The front of a sealed camera box is two plates that meet at a horizontal seam. The seam needs a backing, so that a foam gasket can seal along it and the plates are tied together.

Datum: the seam's middle, on the end face of the box's shell.
- Shell mouth: 153.4 mm wide and 13 mm deep, milled.
- Gasket web: 15 mm high, central to the seam, 1.5 mm thick, squeezed to 1 mm.
- Behind the plates, spigots end 10.5 mm above and below the seam. From there to 7.8 mm off the seam, each plate has a step that lies level with the datum and stops the backing, so that the gasket keeps its 1 mm.
- Plates: holes for M3 screws at ±28 mm across, 3.5 mm above and below the seam. The screws reach 7 mm behind the datum.
- The box holds dry nitrogen, up to 0.2 bar either way. No hole may leak.
- 60 a year.

This can be a plain bar: the plates do the locating, and the bar gives the foam a flat land and the screws a thread. It is milled from 6061 bar in the vise, 153 x 20 x 12 mm.

At 153 mm long it drops into the milled mouth with 0.2 mm at each end, which leaves the gasket no open gap at the corners. The 20 mm height backs the 15 mm gasket web with 2.5 mm to spare on each edge, and keeps 0.5 mm from both spigots. The spare edges bear on the plates' steps, over 2.2 mm each, so the screws can't crush the foam below 1 mm.

The screws set the depth. Seven millimetres of grip, the tap's run-out and the drill point need 9.3 mm, so a 12 mm bar keeps 2.7 mm closed behind each thread. The four holes are blind and can't leak into the box. With 12 mm the bar also stays inside the 13 mm mouth. Each plate gets two of the threads, so the bar ties the two edges together.

The model, in CadQuery:

```python
"""Pod crossbar. The origin is on the shell's end face, 22 mm below the seam's middle; y points up and z out of the box."""

import math
import cadquery as cq

PITCH = {3: 0.5, 4: 0.7, 5: 0.8, 6: 1, 8: 1.25, 10: 0.75, 12: 1.5, 16: 1.5, 20: 1.5, 25: 1.5}      # M10: fine; M12 and over: gland threads, EN 60423
DRILL_POINT = 140
END_T = 5
GASKET_GAP = 1
EDGE_IN = 3.5
EDGE_SINK = 3
SEAM_Z = 22
SEAM_COLUMNS = (-28, 28)
CROSSBAR = (153, 20, 12)


def tap(body, points, m, grip):
    """Blind threads for screws that go in by grip."""
    thread = round(grip + 1.6 * PITCH[m], 1)
    core = round(m - PITCH[m], 1) / 2
    depth = thread + 2 * PITCH[m]
    point = core / math.tan(math.radians(DRILL_POINT / 2))
    hole = (
        cq.Workplane("XZ")
        .polyline([(0, 0), (m / 2, 0), (m / 2, -thread), (core, -thread), (core, -depth), (0, -depth - point)])
        .close()
        .revolve(360, (0, 0), (0, 1))
        .val()
    )
    return body.cut(cq.Workplane("XY").pushPoints(points).eachpoint(lambda loc: hole.moved(loc)))


SEAM_SCREWS = [(x, SEAM_Z + j * EDGE_IN) for x in SEAM_COLUMNS for j in (-1, 1)]


def make_pod_crossbar():
    bar = cq.Workplane("XY", origin=(0, SEAM_Z, -CROSSBAR[2])).box(*CROSSBAR, centered=(True, True, False))
    return tap(bar, SEAM_SCREWS, 3, 10 - END_T + EDGE_SINK - GASKET_GAP)


result = make_pod_crossbar()
```
